In a robot's cross beam, a carriage runs on rails behind a front strip. At each end we need a block that holds the strip and carries the buffers that stop the carriage. Two per robot, so 800 a year.

Datum: the beam's centre line, on the milled rail seats.

- The seats lie 15 to 39 mm each side of the centre and take M3 threads 7.5 mm deep. Between them lies the belt's channel. Within 11 mm of the column nothing in it stands higher than the tensioner's slide, which stays 0.5 mm below seat level; the belt, its pulleys and the tensioner's post stand higher, but end before that.
- The strip's back is 33 mm above the seats, with M3 screws 23.5 mm each side.
- The carriage's end face is solid from 16 to 32 mm above the seats, and from 13 to 36 mm each side.
- Buffers: 12 mm across, M4 stud 6 mm long.
- Along the beam there are at least 12 mm between rail end and column. The column's flat face backs the block.

The carriage arrives with 10 kg at 800 mm/s.

The carriage brings 0.5 x 10 x 0.8² = 3.2 J. I put the block flat against the column, so the buffers' push goes straight through it and the screws only hold it in place. That allows a thickness of 8 mm, enough for the 6 mm studs, and leaves at least 4 mm to the rail's end.

The block is milled from 6061, 77 mm long and 33 high. It bridges the belt's channel with a flat foot on the two rail seats, so it needs no seat of its own.

- **Buffers:** M4 threads 27.5 mm each side and 23 mm up. The 12 mm buffers then meet the carriage wholly on solid metal.
- **Foot screws:** M3, 34 mm each side, outside the buffers' threads. Their heads sit in deep counterbores 14 mm above the foot, so an M3 x 20 enters the beam by 6 mm.
- **Strip:** two M3 threads, 7 mm deep, in the top.

The model, in build123d:

```python
"""End block."""

import math
from collections import namedtuple
from build123d import *

RAIL_SEAT = 14
BUMPER_H = 37
X_PLANE = 187
STRIP_FRONT = 137
STRIP_T = 3
STRIP_SCREWS, STOCK_SCREWS = (-23.5, 23.5), (-34, 34)
STOCK_T, STOCK_W, STOCK_H, STOCK_SCREW_SEAT = 8, 77, X_PLANE - RAIL_SEAT - STRIP_FRONT - STRIP_T, 14  # end blocks
STOCK_BUMPERS = (-27.5, 27.5)
PITCH = {3: 0.5, 4: 0.7, 5: 0.8, 6: 1}
CLEAR = {3: 3.4, 4: 4.5, 5: 5.5, 6: 6.6}
LEAD_IN, DRILL_POINT = 0.3, 140
SLOT_RUN = 2
UP = (0, 0, 1)
DOWN = (0, 0, -1)
LEFT = (-1, 0, 0)
RIGHT = (1, 0, 0)
AFT = (0, 1, 0)
Holes = namedtuple("Holes", "kind d depth way at through sink along", defaults=(True, None, None))


def tapped(thread, depth, way, at, through=False):
    return Holes("tap", thread, depth, way, at, through)


def cleared(thread, depth, way, at, sink=None):
    return Holes("drill", CLEAR[thread], depth, way, at, True, sink)


def pilot(holes):
    """Diameter and full depth of the drill that opens these holes."""
    d = {"tap": holes.d - PITCH.get(holes.d, 0), "ream": holes.d - 0.15, "drill": holes.d}[holes.kind]
    return round(d, 2), holes.depth + (0 if holes.through else {"tap": 3 * PITCH.get(holes.d, 0), "ream": 1, "drill": 0}[holes.kind])


def point_length(d):
    return d / 2 / math.tan(math.radians(DRILL_POINT / 2))


def slot_cutter(slots):
    with BuildPart() as cutter:
        for width, depth, taper in ((slots.d, slots.depth, 0), (slots.d + 2 * LEAD_IN, LEAD_IN, 45)):
            with BuildSketch(*[Plane(at, x_dir=slots.along, z_dir=slots.way) for at in slots.at]):
                SlotCenterToCenter(SLOT_RUN, width)
            extrude(amount=depth, taper=taper)
    return cutter.part


def add_holes(table):
    cutters = []
    for holes in table.values():
        if holes.kind == "slot":
            cutters.append(slot_cutter(holes))
            continue
        r, (core, full) = holes.d / 2, pilot(holes)
        mouth = [(holes.sink[0] / 2, 0), (holes.sink[0] / 2, -holes.sink[1]), (r, -holes.sink[1])] if holes.sink else [(r + LEAD_IN, 0), (r, -LEAD_IN)] if holes.kind == "ream" else [(r, 0)]
        wall = full if holes.kind == "ream" else holes.depth
        floor = [(0, -wall)] if holes.through else [(core / 2, -wall)] * (wall < full) + [(core / 2, -full), (0, -full - point_length(core))]
        with BuildPart() as cutter:
            with BuildSketch(Plane.XZ):
                Polygon((0, 0), *mouth, (r, -wall), *floor, align=None)
            revolve(axis=Axis.Z)
        cutters += [place * cutter.part for place in seats(holes.at, holes.way)]
    add(cutters, mode=Mode.SUBTRACT)


def seats(points, way, depth=0):
    """Places for screws or pins that go in along way, depth below the given points."""
    return [Plane(Vector(p) + Vector(way) * depth, z_dir=-Vector(way)).location for p in points]


STOCK_HOLES = {
    "bumper": tapped(4, STOCK_T, LEFT, [(STOCK_T / 2, y, BUMPER_H - RAIL_SEAT) for y in STOCK_BUMPERS], True),
    "foot": cleared(3, STOCK_H, DOWN, [(0, y, STOCK_H) for y in STOCK_SCREWS], (6, STOCK_H - STOCK_SCREW_SEAT)),
    "strip": tapped(3, 7, DOWN, [(0, y, STOCK_H) for y in STRIP_SCREWS])}


def face_of(outline):
    with BuildSketch() as sketch:
        Polygon(*[corner[:2] for corner in outline], align=None)
        for u, v, *radius in outline:
            if radius and radius[0]:
                fillet(sketch.vertices().sort_by_distance((u, v, 0))[0], radius[0])
    face = sketch.face()
    return face if face.normal_at().Z > 0 else -face


def oblong(u0, u1, v0, v1, radius=0):
    return [(u0, v0, radius), (u1, v0, radius), (u1, v1, radius), (u0, v1, radius)]


def prism(outline, axis, start, end, mode=Mode.ADD):
    """Extrudes an outline in (y, z) along X, in (x, z) along Y or in (x, y) along Z."""
    plane, way = {"X": (Plane.YZ.offset(start), RIGHT), "Y": (Plane.XZ.offset(-start), AFT), "Z": (Plane.XY.offset(start), UP)}[axis]
    extrude(plane * face_of(outline), amount=end - start, dir=way, mode=mode)


def pad(width, length, z0, z1, radius=0, mode=Mode.ADD):
    prism(oblong(-width / 2, width / 2, -length / 2, length / 2, radius), "Z", z0, z1, mode)


with BuildPart() as stock:
    pad(STOCK_T, STOCK_W, 0, STOCK_H)
    add_holes(STOCK_HOLES)

result = stock.part
```
